Design the body's half of a hand-tightened arm joint for a drone. The arm is often taken off outdoors, and the joint carries 40 N m of bending at full lift.

Let z = 0 be the end of the plastic stub that holds the piece, with z outward.
- Stub: bore 53.8, 60 deep, outside 57.
- Arm: a 50 f7 spigot, 40 long, whose shoulder lands at z = 15. Its O-ring runs at z = 6. Its keyway, 3.05 wide, takes a 3 mm pin at z = −4.
- Collar on the arm: internal thread M56 × 2, which must not shake loose.
- Inside the body: a 6 mm rib on edge, ±24 high, ends at z = −37.5 and is held by two M3 screws at ±19.75.
- A connector, 22 × 16, floats by 0.5 and is held by two M3 screws 17 either side of centre.

Half the arms have their keyway above and half below. Yearly need: 480.

Nearly every face here is round and concentric, so I turn it from 7075-T6 bar and then mill the few features that aren't.

The bore is 50 H8 for the spigot. The outside is 53.5 where it is bonded, which leaves 0.15 of glue, and a 57 mm flange stops it on the stub. The M56 × 2 thread stands outside the stub. At its relief the wall is 1.6 mm, and 40 N m on that ring gives only 12 MPa.

A 3 mm bulkhead spans the bore for the rib's screws and has a window for the floating connector. Four holes lighten it. Behind it a 6.1 mm slot takes the rib, with 0.5 chamfers at its mouth. The slot is cut in line with the pin's hole, so the rib sets the key upright. That hole is reamed to 2.98 to grip the pin.

A small pocket in the thread holds a nylon pellet that brakes the collar. One socket serves both kinds of arm: it is turned over before bonding.

The model, in OpenSCAD:

```openscad
// Arm socket.

$fn = 192;
eps = 0.01;

CLEAR_3 = 3.4;  // clearance hole
GLUE = 0.15;  // bond line
STUB_END = 307;
STUB_D = 57;
STUB_BORE = 53.8;
RIB_T = 6;
RIB_END = 269.5;
RIB_NOSE = 24;
RIB_PRONG = 8.5;
SLOT_LEAD = 0.5;
NOSE_SCREW = RIB_NOSE - RIB_PRONG / 2;
COUPLING_D = 50;
THREAD_D = 56;
THREAD_ROOT = 53.2;
SOCKET_DEPTH = 41;
SOCKET_NOSE = 15;
SOCKET_FLANGE = 1.5;
SOCKET_RELIEF = 4.5;
SOCKET_D = STUB_BORE - 2 * GLUE;
BULKHEAD_T = 3;
BULKHEAD_RECESS = 44;
BULKHEAD_HOLE = 8.5;
RIB_SLOT = RIB_T + 0.1;  // the rib's nose lies in a slot behind the bulkhead
BULKHEAD_Z = RIB_END - STUB_END + BULKHEAD_T;
SOCKET_OUTSIDE = [
    [THREAD_D / 2 - 1.4, SOCKET_NOSE],
    [THREAD_D / 2, SOCKET_NOSE - 1.4],
    [THREAD_D / 2, SOCKET_RELIEF],
    [THREAD_ROOT / 2, SOCKET_RELIEF],
    [THREAD_ROOT / 2, SOCKET_FLANGE],
    [STUB_D / 2, SOCKET_FLANGE],
    [STUB_D / 2, 0],
    [SOCKET_D / 2, 0],
    [SOCKET_D / 2, 0.5 - SOCKET_DEPTH],
    [SOCKET_D / 2 - 0.5, -SOCKET_DEPTH],
    [0, -SOCKET_DEPTH]
];
SOCKET_INSIDE = [
    [0, BULKHEAD_Z],
    for (a = [-90:5:0]) [COUPLING_D / 2 - 1 + cos(a), BULKHEAD_Z + 1 + sin(a)],
    [COUPLING_D / 2, SOCKET_NOSE - 0.7],
    [COUPLING_D / 2 + 0.7, SOCKET_NOSE]
];
KEY_HOLE = 2.98;
KEY_Z = -4;
PELLET_D = 3;  // the collar cuts its thread into this nylon pellet, which keeps it from shaking loose
PELLET_L = 2;
PELLET_Z = 7;
PELLET_FLOOR = THREAD_D / 2 - PELLET_L - 0.05;
PLUG_W = 22;  // two power poles and a signal pair
PLUG_H = 16;
JACK_SCREW = 17;
JACK_SCREW_D = 3;
JACK_FLOAT = 0.5;

back = BULKHEAD_Z - BULKHEAD_T;

module bulkhead_window() {
    r = 2.1;
    gap = JACK_FLOAT + 0.2;
    offset(r = r)
        square([PLUG_W + 2 * (gap - r), PLUG_H + 2 * (gap - r)], center = true);
}

module bulkhead_openings() {
    bulkhead_window();
    for (s = [-1, 1]) {
        translate([0, s * NOSE_SCREW]) circle(d = CLEAR_3);
        translate([s * JACK_SCREW, 0]) circle(d = JACK_SCREW_D);
    }
    // they lighten it
    for (x = [-9.5, 9.5], y = [-14.5, 14.5])
        translate([x, y]) circle(d = BULKHEAD_HOLE);
}

module rib_slot() {
    w = RIB_SLOT / 2;
    rotate([90, 0, 0])
        linear_extrude(height = STUB_D, center = true)
            polygon([
                [w, back],
                [w, SLOT_LEAD - SOCKET_DEPTH],
                [w + SLOT_LEAD, -SOCKET_DEPTH],
                [w + SLOT_LEAD, -SOCKET_DEPTH - eps],
                [-w - SLOT_LEAD, -SOCKET_DEPTH - eps],
                [-w - SLOT_LEAD, -SOCKET_DEPTH],
                [-w, SLOT_LEAD - SOCKET_DEPTH],
                [-w, back]
            ]);
}

module side_hole(floor_y, z, d) {
    translate([0, floor_y, z])
        rotate([-90, 0, 0])
            cylinder(d = d, h = STUB_D);
}

difference() {
    rotate_extrude()
        polygon(concat(SOCKET_OUTSIDE, SOCKET_INSIDE));

    translate([0, 0, -SOCKET_DEPTH - eps])
        cylinder(d = BULKHEAD_RECESS, h = SOCKET_DEPTH + back + eps);

    rib_slot();

    translate([0, 0, back - eps])
        linear_extrude(height = BULKHEAD_T + 2 * eps)
            bulkhead_openings();

    side_hole(0, KEY_Z, KEY_HOLE);
    side_hole(PELLET_FLOOR, PELLET_Z, PELLET_D + 0.1);
}
```
